A chamber lid rises 120 mm on four upright rods that keep it level. Design the rod. Heights are from the top of the deck, with the lid shut. Each rod runs in a linear ball bush for 20 mm shafts, which stands on the deck from 0 to 80 mm; the rod must fill the bush over its whole length at every position of the lid. Its upper end sits at 256 mm, in a seat 20.05 mm wide and 3 mm deep in the underside of an aluminium yoke, and a 9 mm hole leads on up through the yoke. The deck has a 24 mm hole under the bush, and the space below is free. Cylinders carry the lid's weight. The rods take side loads only, such as a 100 N push against the open lid, shared by all four, which may bend them by 0.2 mm. Dry indoor air. We need 160 a year.

Balls roll on this rod, and they would groove soft steel. I therefore cut it from 20 mm shafting that is bought hardened, ground and chromed, so only sawing, chamfering and tapping are left.

The length follows from the open lid. The rod's top is then at 256 + 120 = 376 mm, and its lower end must still reach the bottom of the bush at 0. At 380 mm it has 4 mm to spare.

The upper end has an M8 thread 20 mm deep, for a screw that comes down through the yoke and draws the rod into its seat. Only the shaft's skin is hard, so the core can be tapped. The lower end stays free and needs no thread. Both ends have 1 mm chamfers to lead into seat and bush.

With the lid open, 296 mm of rod stands above the bush. A quarter of the 100 N push bends it 25 x 296³ / (3 x 210,000 x 7,850) = 0.13 mm.

CAD program (CadQuery, mm):

```python
"""Guide rod. Its upper end is z = 0, 256 mm above the top of the deck with the lid shut, and it runs down from there."""

import cadquery as cq

PITCH = {3: 0.5, 4: 0.7, 5: 0.8, 6: 1, 8: 1.25, 10: 1.5, 12: 1.75, 16: 2}
SHAFT_D, GUIDE_ROD_L = 20, 380


def tap_blind(body, m, depth, pitch=None, spare=3):
    """Threads with the core hole drilled so many spare pitches deeper."""
    pitch = pitch or PITCH[m]
    core_d = round(m - pitch + 0.01, 1)
    return body.cboreHole(core_d, m, depth, depth + spare * pitch)


guide = (
    cq.Workplane("XY")
    .circle(SHAFT_D / 2)
    .extrude(-GUIDE_ROD_L)
    .faces("|Z")
    .edges()
    .chamfer(1)
)
guide = tap_blind(guide.faces(">Z").workplane(origin=(0, 0, 0)), 8, 20)

result = guide
```
